Three AA cells stand in a bay in a toy's back, 44 mm wide and 56 high, and their sides come within 0.45 mm of the plane of its rim; the bay needs a cover that a child can't open without a tool and whose screw can't get lost, 100,000 a year. Measured from that rim plane and the bay's centre line, the upper wall has two windows 4.4 mm wide, 7.3 mm to each side and 1.7 mm deep, under a hood that starts 0.2 mm above the bay's edge, is 1.2 mm thick and stands 1.6 mm proud. A brass M2.5 insert lies 5.7 mm below the bay's lower edge with its face 4.6 mm under the rim plane, and the screw is 10 mm long, with a 1.8 mm waist over the first 6 mm and a nylon washer 5 mm across and 0.5 thick that grips it.

Two tabs hold the cover at the top and one screw holds it at the bottom. The tabs are 4 mm wide and reach 1.4 mm above the bay's edge, behind the hood; the door goes in low and slides up.

The screw sets the rest. Behind the 1.3 mm plate I add a cup 4.6 mm deep, bored 5.2 mm for the washer. Undone, the screw draws back 6 − 1.3 − 0.5 = 4.2 mm before its thread meets the washer. Its tip is then 0.1 mm clear of the insert, so the door comes off with the screw still in it.

A flat 1.3 mm plate of this size would feel limp. Six cross ribs and two side rails stiffen it, crowned to about 3 mm in the middle, with 0.5 mm radii at their roots. It is moulded in ABS and opens straight through the plate.

The part in FreeCAD (millimetres):

```python
"""Battery door, drawn where it sits in the toy: x = 0 is the bay's centre line, y = 35 the rim plane with +y out of the back, and the bay runs from z = 69.5 up to 125.5."""

import math
import FreeCAD as App
import Part
from FreeCAD import Vector

THIN = 1.3
DRAFT = 1.0
RIB_ROOT = 0.5
DOOR_SCREW = 2.5
RETAINER_D = 5
BAY_X = 22
BAY_Z0 = 69.5
BAY_Z1 = 125.5
BAY_RIM = 35
CELL_PITCH = 14.6
DOOR_SCREW_Z, DOOR_RIBS = 63.8, 6
DOOR_CUP_Y = BAY_RIM - 4.6  # a cup behind the door, into which the undone screw draws back
X, Y = Vector(1, 0, 0), Vector(0, 1, 0)


def outline(points, y):
    """A closed sketch through points (x, z)."""
    corners = [Vector(p[0], y, p[1]) for p in points]
    return Part.makePolygon(corners + corners[:1])


def rect(u0, u1, v0, v1):
    return [(u0, v0), (u1, v0), (u1, v1), (u0, v1)]


def pad(u0, u1, v0, v1, start, end, draft):
    """A rectangle extruded from start to end; it narrows by the draft."""
    inset = (end - start) * math.tan(math.radians(draft))
    first = outline(rect(u0, u1, v0, v1), start)
    last = outline(rect(u0 + inset, u1 - inset, v0 + inset, v1 - inset), end)
    return Part.makeLoft([first, last], True, True)


def whole(half):
    """A symmetric outline from its half at +x."""
    return [*half, *((-p[0], *p[1:]) for p in half[::-1])]


def rod(d, start, way, length, draft=0.0):
    """A round feature that starts d across and narrows by the draft."""
    if not draft:
        return Part.makeCylinder(d / 2, length, start, way)
    end = d / 2 - length * math.tan(math.radians(draft))
    return Part.makeCone(d / 2, end, length, start, way)


def inside_corners(piece):
    """The sharp inside edges at the roots of the ribs and rails, and where the ribs meet the rails."""
    found = []
    for edge in piece.Edges:
        c = edge.CenterOfMass
        on_face = [abs(v.Y - face) < 0.001 for v in edge.Vertexes]
        if abs(c.x) > x - 1:
            continue
        root = all(on_face) and BAY_Z0 < c.z < BAY_Z1 - 1
        upright = any(on_face) and BAY_Z0 + 5 < c.z < BAY_Z1 - 5
        if root or upright:
            found.append(edge)
    return found


face, x = BAY_RIM + THIN, BAY_X + 1.4

half = [(x, BAY_Z1, 1), (x, BAY_Z0 - 1.5, 2), (6, BAY_Z0 - 1.5, 1), (3.8, DOOR_SCREW_Z - 4, 2.5)]
door = Part.Face(outline(whole(half), BAY_RIM)).extrude(Y * THIN)
for u, v, radius in half:
    corners = [e for e in door.Edges
               if abs(abs(e.CenterOfMass.x) - u) < 0.01 and abs(e.CenterOfMass.z - v) < 0.01]
    door = door.makeFillet(radius, corners)

middle, pitch = (BAY_Z0 + BAY_Z1) / 2, 8.5
bow = rod(330, Vector(-30, face + 3.1 - 165, middle), X, 60)
ribs = [pad(-x + 2.6, x - 2.6, z - 0.8, z + 0.8, face - 0.5, face + 4, 3)
        for z in (middle + pitch * (k - (DOOR_RIBS - 1) / 2) for k in range(DOOR_RIBS))]
rails = [pad(u0, u1, BAY_Z0 + 1, BAY_Z1 - 1.5, face - 0.5, face + 4, 3)
         for u0, u1 in ((x - 3, x - 1.2), (-x + 1.2, -x + 3))]
grid = rails[0].multiFuse(rails[1:] + ribs).common(bow)
door = door.fuse(grid)
door = door.makeFillet(RIB_ROOT, inside_corners(door))

tabs = [Part.makeBox(4, 1.5, 5.4, Vector(s * CELL_PITCH / 2 - 2, BAY_RIM - 1.5, BAY_Z1 - 4)) for s in (1, -1)]
cup = rod(RETAINER_D + 2.6, Vector(0, BAY_RIM, DOOR_SCREW_Z), -Y, BAY_RIM - DOOR_CUP_Y, DRAFT * 0.6)
door = door.multiFuse(tabs + [cup])
door = door.cut(rod(RETAINER_D + 0.2, Vector(0, BAY_RIM, DOOR_SCREW_Z), -Y, 6, -DRAFT * 0.6))
door = door.cut(rod(DOOR_SCREW + 0.2, Vector(0, BAY_RIM - 1, DOOR_SCREW_Z), Y, 5))

result = door
Part.show(result)
```
